A load fork hangs from a vertical swivel, and this arm is its root. With the swivel's axis as datum, a 148 mm steel flange is welded on top; bolts on a 130 mm circle pass through it, and the nearest nuts beneath have their centres 32.5 mm either side of the arm's midplane. A steel post, 60 mm wide, is welded on with its near face 145 mm from the axis, and a plate for the handle closes the other end, 27 mm beyond the axis. The test load of 920 N acts up to 490 mm out on the post's side, or up to 436 mm to one side; the fork's own weight adds 60 N m of bending. Used indoors, 40 a year.

Bending reaches 920 N x 0.49 m + 60 = 510 N m, and a load on one side twists the arm with 400 N m. A closed tube suits both. I take S235 box tube, 40 x 200 x 3, standing upright.

The 40 mm width leaves about 5 mm between the tube and the nearest M8 nuts, so weld and socket have to be kept tidy there. The 200 mm height gives the post a long joint. It also keeps stresses low: bending is 510,000 / 57,500 mm³ = 8.9 MPa, and twist gives about 9 MPa of shear in the walls.

The tube is sawn square to 172 mm, exactly from the post's face to the end plate, so there is nothing to notch. A 4 mm vent in the top wall lets it breathe while both ends are welded shut. The flange covers that vent, so it is welded on after the ends. It also covers the end plate's top seam, which is ground flush first so that the flange lies flat.

The model, in CadQuery:

```python
"""Fork arm, along z from the post's face at z = 0, with y up; the swivel's axis crosses it at z = 145."""

import cadquery as cq

VENT_D = 4  # closed tubes breathe while they are welded
TUBE_WALL, TUBE_R = 3, 6
ARM_W = 40
ARM_H = 200
ARM_END = 27
POST_X = 65
POST_FRONT = -210
POST_BACK = POST_FRONT + POST_X


width = ARM_W
height = ARM_H
wall = TUBE_WALL
length = ARM_END - POST_BACK

bore = (
    cq.Workplane("XY")
    .rect(width - 2 * wall, height - 2 * wall)
    .extrude(length)
    .edges("|Z")
    .fillet(TUBE_R - wall)
)
tube = (
    cq.Workplane("XY")
    .rect(width, height)
    .extrude(length)
    .edges("|Z")
    .fillet(TUBE_R)
    .cut(bore)
)
vent = (
    cq.Workplane("XZ", origin=(0, height / 2, length / 2))
    .circle(VENT_D / 2)
    .extrude(wall)
)

result = tube.cut(vent)
```
